A motor lifts our robot's lid through a link, and the link needs something to pull on under the lid. That is this part, 300 a year.

It hangs from the underside of a 6 mm aluminium plate. Datum: that underside, and the upright plane where the part's end face meets the link. The link turns on an M4 shoulder screw driven into this end face, with its axis 7.4 below the plate and 8 mm of thread. Two M4 threads in the plate lie on the same line, 16 and 29 mm behind the face. Their screws go in from below.

There is room for 38 mm behind the face, 10 mm to one side of the line and 26 to the other. A soft cushion lies 16.4 below the plate when the lid is shut, so nothing should stick out at the bottom. The link pushes or pulls with 250 N at most, 2.5 mm in front of the face.

A plain block does this, so I saw it from aluminium flat bar, drill it and tap it. It measures 36 × 15 × 12.

At 12 mm high it stays 4.4 above the cushion, and the screw heads are countersunk flush. The countersinks also locate the lug, because each head centres itself in its cone.

The link's thread sits 4.6 mm above the bottom, which is 7.4 below the plate. It is 9.5 deep: enough for the 8 mm thread, and 2 mm short of the first countersink, so the two don't break into each other.

Pulled down at the link's end, the lug pries about its far end. If the nearer screw took it all, it would see 250 × 38.5 / 20 = 480 N, little for an M4. That is why the lug runs on 7 mm past the second screw.

The part in build123d (millimetres):

```python
"""Link lug. x runs back from the end face and z up from the bottom, so the plate's underside is at z = 12.

LINER_Z, LUG_X, LUG_Z and LUG_SCREWS are places in the robot, and are converted below.
"""

import math
from build123d import *

THIN_WALL = 2.4  # the lid's plastic liner, on which the plate lies
CLEAR = {3: 3.4, 4: 4.5, 5: 5.5, 6: 6.6}  # clearance holes; a tapped hole is drawn at its thread's diameter
SUNK_HEAD = 8.96  # ISO 10642 M4
LINER_Z = 731
ON_LINER = LINER_Z + THIN_WALL
LUG_Z = 726
LUG_X = 6
LUG = (36, 15, 12)
LUG_SCREWS = (22, 35)
LUG_THREAD = 9.5
CUT = Mode.SUBTRACT


def outline(rows):
    """The face inside a closed profile."""
    points, runs = [Vector(*row[:2]) for row in rows], []
    for k, row in enumerate(rows):
        here = points[k]
        back, on = (points[k - 1] - here).normalized(), (points[(k + 1) % len(rows)] - here).normalized()
        radius, half = row[2] if len(row) > 2 else 0, math.radians(back.get_angle(on)) / 2
        reach = radius / math.tan(half)
        runs.append((here + back * reach, here + (back + on).normalized() * (radius / math.sin(half) - radius) if radius else None, here + on * reach))
    edges = []
    for (start, middle, end), following in zip(runs, runs[1:] + runs[:1]):
        if middle is not None:
            edges.append(Edge.make_three_point_arc(start, middle, end))
        if (following[0] - end).length > 1e-6:
            edges.append(Edge.make_line(end, following[0]))
    face = Face(Wire(edges))
    return face if face.normal_at().Z > 0 else -face


def holes(points, d):
    return [Pos(x, y) * Face(Wire.make_circle(d / 2)) for x, y in points]


def prism(faces, low, high, plane=Plane.XY):
    """Cutters: the faces, drawn on that plane, from low to high along its normal."""
    return [Solid.extrude(plane.offset(low) * face, plane.z_dir * (high - low)) for face in faces]


def sunk_from_below(points, thickness):
    """Cutters for countersunk M4 screws whose heads lie flush at z = 0."""
    r, head = CLEAR[4] / 2, SUNK_HEAD / 2
    cutter = Solid.revolve(Plane.XZ * outline([(0, 0), (head, 0), (r, head - r), (r, thickness), (0, thickness)]), 360, Axis.Z)
    return [Pos(x, y) * cutter for x, y in points]


UNDER_LUG = ON_LINER - LUG[2]

with BuildPart() as lug:
    Box(*LUG, align=(Align.MIN, Align.CENTER, Align.MIN))
    add(sunk_from_below([(x - LUG_X, 0) for x in LUG_SCREWS], LUG[2]), mode=CUT)
    add(prism(holes([(0, LUG_Z - UNDER_LUG)], 4), 0, LUG_THREAD, Plane.YZ), mode=CUT)  # tapped for the link's pin

result = lug.part
```
